Three of these hold up a folding lamp stand, so we need 150,000 a year. The leg turns on a 4 mm rivet in a fork 17.8 mm wide. Take that pivot as the datum: 94 mm toward the foot, a second 4 mm rivet, parallel to the first, joins it to two straps whose inner faces are also 17.8 mm apart. In use the leg stands 40 degrees from upright, the pivot must be at least 320 mm above the floor and the foot at least 260 mm out from it, and the floor pushes up with as much as 13 N. A soft cap 3 mm thick closes each end. Folded, it may reach 530 mm from the pivot, and shorter is better. It is used indoors and carried about, so mass counts.

A round tube is light and needs only sawing and two cross holes. I take drawn 6063-T6, 17.46 mm across, which leaves 0.17 mm a side in the fork and between the straps.

From pivot to foot it is 463 mm. At 40 degrees that puts the pivot about 360 mm up, cap included, and the foot about 293 mm out, and folded it stays well inside 530 mm.

The worst bending is at the strap rivet: 13 N × 233 mm = 3.0 N m. With a 0.9 mm wall the section modulus is about 184 mm³, so the stress is 16 MPa. Both 4.2 mm holes run across the plane of bending, on the neutral axis, where they cost almost no strength.

Past the pivot the tube runs on for 8.2 mm, which leaves 6 mm of metal beyond the hole. The holes are drilled in one jig, so that they stay parallel, and the tube is then anodised black.

CAD program (CadQuery, mm):

```python
"""Leg. Its origin is the pivot; the foot is at -z."""

import cadquery as cq

M4_HOLE = 4.2
LEG_D = 17.462
LEG_WALL = 0.9
LEG_L = 463
LEG_STUB = 8.2
KNEE = 94  # from the leg's pivot to the braces' rivet

holes = (
    cq.Workplane("XZ")
    .pushPoints([(0, 0), (0, -KNEE)])
    .circle(M4_HOLE / 2)
    .extrude(LEG_D, both=True)
)

leg = (
    cq.Workplane("XY")
    .workplane(offset=LEG_STUB)
    .circle(LEG_D / 2)
    .circle(LEG_D / 2 - LEG_WALL)
    .extrude(-LEG_L - LEG_STUB)
    .cut(holes)
)

result = leg
```
